We need a part that holds an air bellows down on the back of a training glove's finger. The bellows is soft elastomer. Where you grip it, it has a plain round land, 12.5 mm across and 8 mm long, between folds that rise to 19.5 mm.

Take the bellows' axis as datum. Below it a plastic base is sewn to the glove. Its deck has its top 10.1 mm under the axis and is 2 mm thick. Two slots run through the deck, each 7.9 mm long along the bellows and reaching from 4.7 to 6.8 mm either side of the centre. Under the deck there is 1.9 mm of height, open to the sides, and then cloth.

When the finger curls, the bellows pulls away from the hand with up to 14 N. The next finger's bellows runs 24 mm to the side. The part must go on by a push, after the sewing. Indoor use, against clothing and skin. 1,680,000 a year.

The part has to snap twice, over the land and into the deck, so I make it a horseshoe in acetal, which is springy and tough. At 1.7 million a year it is injection moulded. It parts across its middle, with 1° of draft each way.

The bore is 12.5 mm and the throat 10.9 mm, so it closes 0.8 mm under the land on each side. The width of 7.5 mm fits between the folds. The top stands 9 mm above the axis, below the crests, so clothing meets the soft folds first.

Shoulders rest on the deck. Two legs, 1.3 mm thick, pass through the slots, and their barbs stand out 0.6 mm. The slots leave 0.75 mm behind each leg to give way. The barbs sit 0.2 mm below the deck, so they latch despite moulding scatter. At 7 N a leg, each barb bears on about 4 mm², or 1.7 MPa.

The model, in build123d:

```python
"""Clip."""

from functools import cache
from build123d import *

DRAFT = 1
LAND_D = 12.5
CLIP_W = 7.5
AXIS_HEIGHT = 14
CLIP_SPAN = 17.2
CLIP_TOP = 9
NIP, LEG_T, CATCH, CATCH_ROOM = 0.8, 1.3, 0.6, 0.2  # what a clip's throat closes on each side of the bellows; its legs, their barbs, and how far these pass the deck of the base
CLIP_BASE = (16, 12, 3.9)
DECK_T = 2


def horseshoe(top, crown):
    """It snaps over a land of the bellows, and its barbed legs snap into the clip base. top: its height; crown: corners of its side, from above."""
    deck, foot, inner = CLIP_BASE[2] - AXIS_HEIGHT, 0.2 - AXIS_HEIGHT, LAND_D / 2 - NIP
    outer, catch = inner + LEG_T, deck - DECK_T - CATCH_ROOM
    half = [*crown, (CLIP_SPAN / 2, deck), (outer, deck), (outer, catch), (outer + CATCH, catch), (outer + CATCH, catch - 0.3), (outer - 0.3, foot), (inner + 0.3, foot), (inner, foot + 1), (inner, 0)]
    other = [(-x, z) for x, z in reversed(half)]
    with BuildSketch(Plane.XZ) as outline:
        with BuildLine():
            Polyline(*half, *other)
            ThreePointArc(other[-1], (0, top), half[0])
        make_face()
        Circle(LAND_D / 2, mode=Mode.SUBTRACT)
    return outline.sketch


@cache
def make_clip():
    with BuildPart() as clip:
        extrude(horseshoe(CLIP_TOP, ((6.4, 6.3), (CLIP_SPAN / 2, 2.3))), CLIP_W / 2, both=True, taper=DRAFT)
    return clip.part


result = make_clip()
```
